- Power key of a pool cleaner, pressed by thumb on the deck and at any depth to 3 m. It must not switch by water pressure.
- Datum: the lid of the sealed pod below it, with a Hall sensor under its centre.
- It carries a magnet, 6 mm across and 3 mm high, that rests 2 mm above the lid and touches it when pressed.
- The panel has a 40.4 mm hole; the ring round it, 45.2 mm outside, ends 7 mm above the datum.
- The pod's rim, 44 mm inside and about 48 mm outside, faces that ring 5.4 mm above the datum. Notches in it let water in.
- The panel's surface round the hole is about 13 mm above the datum; the thumb must find the key by feel.
- Sun, chlorine, salt; 30,000 a year.

Over a dry space, 3 m of water would push a 40 mm key with 0.03 × 1,280 = 38 N. The notched rim lets water into the space below, and air that stays under the crown takes the water's pressure, so the key feels only the thumb and can be soft.

It is silicone, pressed from a charge, which stands sun and chlorine and springs back without a metal part. A 2 mm flange, 49 mm across, lies between ring and rim. Their gap is 1.6 mm, but they overlap by only some 0.5 mm in radius; on that narrow band it is squeezed by a fifth wherever the rim has no notch. Inside the band the ring keeps the flange from rising, and outside it the rim keeps it from sinking.

The skirt is about 2 mm thick and the crown 2 to 2.6 mm; it stands some 4 mm proud of the panel. A groove near the crown's edge leaves 1.5 mm, the thinnest place, where the crown bends first. A stem in the middle reaches down to 2 mm above the pod's lid, which sets the stroke. Its pocket is 5.6 mm wide, so the soft wall grips the 6 mm magnet without glue.

CAD program (CadQuery, mm):

```python
"""Key. The datum, the top of the pod's lid, lies at z = 265."""

import cadquery as cq

WALL = 2.5

KEY_D = 40
KEY_SEAT_Z = 272
KEY_TOP_Z = 282
KEY_FLANGE = 2
POD_BORE = 44
POD_LID_Z = 262.5
KEY_STROKE = 2
MAGNET_D = 6
MAGNET_H = 3
MAGNET_Z = POD_LID_Z + WALL + KEY_STROKE

r, low, top, pocket = KEY_D / 2, KEY_SEAT_Z - KEY_FLANGE, KEY_TOP_Z, MAGNET_D / 2 - 0.2

result = (
    cq.Workplane("XZ")
    .polyline([
        (0, top),
        (r - 6.5, top - 0.3),
        (r - 5.5, top - 1.1),
        (r - 4.5, top - 0.4),
        (r - 1.2, top - 0.6),
        (r, top - 2),
        (r + 0.2, KEY_SEAT_Z),
        (POD_BORE / 2 + 2.5, KEY_SEAT_Z),
        (POD_BORE / 2 + 2.5, low),
        (r - 1.6, low),
        (r - 2, top - 2.6),
        (5, top - 2.6),
        (4.5, MAGNET_Z),
        (pocket, MAGNET_Z),
        (pocket, MAGNET_Z + MAGNET_H),
        (0, MAGNET_Z + MAGNET_H),
    ])
    .close()
    .revolve(360, (0, 0, 0), (0, 1, 0))
)
```
